Design the screw that closes a cable clamp in an indoor circuit breaker, tightened from the front to 3.5 N m. It turns in place with its end on a copper plate; measured from that face, the clamp's M6 thread lies between 0.6 and 3.6 mm when open and travels 9 mm up the screw. A plastic wall with its inner face at 18.8 mm and a 6.7 mm hole for the screwdriver must keep the screw in, the pocket round the head is 11.5 mm long, and 800,000 are needed a year.

The screw pushes with its end and is held in by its head. At 3.5 N m it presses with about 3.5 / (0.2 x 0.006) = 2.9 kN. The end is a 4.6 mm flat, so it sees 2,900 / 16.6 = 175 MPa. The 0.7 mm chamfer round it also leads into the clamp's thread.

The clamp's thread ends 12.6 mm up when fully raised, so 14.5 mm of the 15.5 mm shank is threaded. With a head 3.1 mm high the screw is 18.6 mm long and has 0.2 mm of play under the wall. The head is 9 mm across and cannot pass the 6.7 mm hole, while its cross recess, 6.4 mm across and 2.2 deep, lies wholly within it.

At 800,000 a year, cold heading forms head and recess without chips, and the thread is rolled. Neither allows an undercut, and the shape has none. 23MnB4 is soft enough to head and is hardened afterwards, then zinc plated.

CAD program (CadQuery, mm):

```python
"""Terminal screw."""

import cadquery as cq

SCREW_D = 6
SCREW_L = 15.5
HEAD_D = 9
HEAD_H = 3.1
CROSS_L = 6.4
CROSS_W = 1.3
CROSS_DEPTH = 2.2

top = SCREW_L + HEAD_H


def cross(length, width, depth, angle=0):
    """Two crossed bars, sunk to the given depth below the top of the head."""
    bar = cq.Workplane("XY").box(length, width, depth, centered=(True, True, False))
    return (
        bar.union(bar.rotate((0, 0, 0), (0, 0, 1), 90))
        .rotate((0, 0, 0), (0, 0, 1), angle)
        .translate((0, 0, top - depth))
    )


screw = (
    cq.Workplane("XZ")
    .moveTo(0, 0)
    .lineTo(2.3, 0)
    .lineTo(SCREW_D / 2, 0.7)
    .lineTo(SCREW_D / 2, SCREW_L)
    .lineTo(HEAD_D / 2 - 0.3, SCREW_L)
    .tangentArcPoint((0.3, 0.3))
    .lineTo(HEAD_D / 2, top - 1.2)
    .tangentArcPoint((-1.2, 1.2))
    .lineTo(2, top)
    .lineTo(0.3, top - CROSS_DEPTH)
    .lineTo(0, top - CROSS_DEPTH)
    .close()
    .revolve(360, (0, 0, 0), (0, 1, 0))
)

# the wings of the recess have a flat floor
screw = screw.cut(cross(CROSS_L, CROSS_W, CROSS_DEPTH))
screw = screw.cut(cross(CROSS_L, 0.4, 0.4, 45))

result = screw
```
